A telescope's sunshade is a thin brass tube of 62 mm outside diameter. The front cap pushes on over its mouth and needs something to come up against. Design that stop.

- It sits on the tube with its front face 17.5 mm behind the mouth.
- The end of the cap's skirt that meets it is a ring from 63.3 to 64 mm in diameter. Allow 50 N of hand push.
- The cap's rim is 66 mm across. When the telescope is laid on a table it should rest on this stop, not on the cap.
- The storage rack has 75 mm of clear diameter.
- The cap's rim has shallow rounded reeds, 0.2 mm high and about 1.2 mm wide; the two should look alike.
- It lives in salt air. 200 a year.

The shade's wall is too thin to turn a shoulder on, so the stop is a separate ring soldered round it. It is turned and parted from C360 brass tube.

The bore is 62.2 mm, which leaves 0.1 mm all round for solder. The ring is 2.5 mm wide, so the joint covers π × 62 × 2.5 = 487 mm², and a 50 N push loads it with only 0.1 MPa.

At 66.5 mm across, the ring stands 0.25 mm beyond the cap on each side. The telescope then rests on it and the cap stays off the table. It also covers the whole end of the skirt.

Two reeds, each 1.25 mm wide and 0.2 mm high, match the cap's rim. Nothing on the tube locates the ring, so its 17.5 mm position has to be held while soldering.

The part in FreeCAD (millimetres):

```python
"""Shade bead."""

import FreeCAD as App
import Part
from FreeCAD import Vector

TUBE_SEAM = 0.2
REED_H = 0.2
SHADE_REEDS = 2
SHADE_D = 62
BEAD_D = 66.5
BEAD_W = 2.5


def reeds(d, start, width, count):
    """A rim of shallow beads."""
    root = d / 2 - REED_H
    pitch = width / count
    edges = []
    for k in range(count):
        arc = Part.Arc(
            Vector(root, 0, start + pitch * k),
            Vector(d / 2, 0, start + pitch * (k + 0.5)),
            Vector(root, 0, start + pitch * (k + 1)),
        )
        edges.append(arc.toShape())
    sides = Part.makePolygon([
        Vector(root, 0, start + width),
        Vector(0, 0, start + width),
        Vector(0, 0, start),
        Vector(root, 0, start),
    ])
    section = Part.Face(Part.Wire(edges + sides.Edges))
    return section.revolve(Vector(0, 0, 0), Vector(0, 0, 1), 360)


bore = Part.makeCylinder((SHADE_D + TUBE_SEAM) / 2, BEAD_W + 2, Vector(0, 0, -1))
result = reeds(BEAD_D, 0, BEAD_W, SHADE_REEDS).cut(bore)
Part.show(result)
```
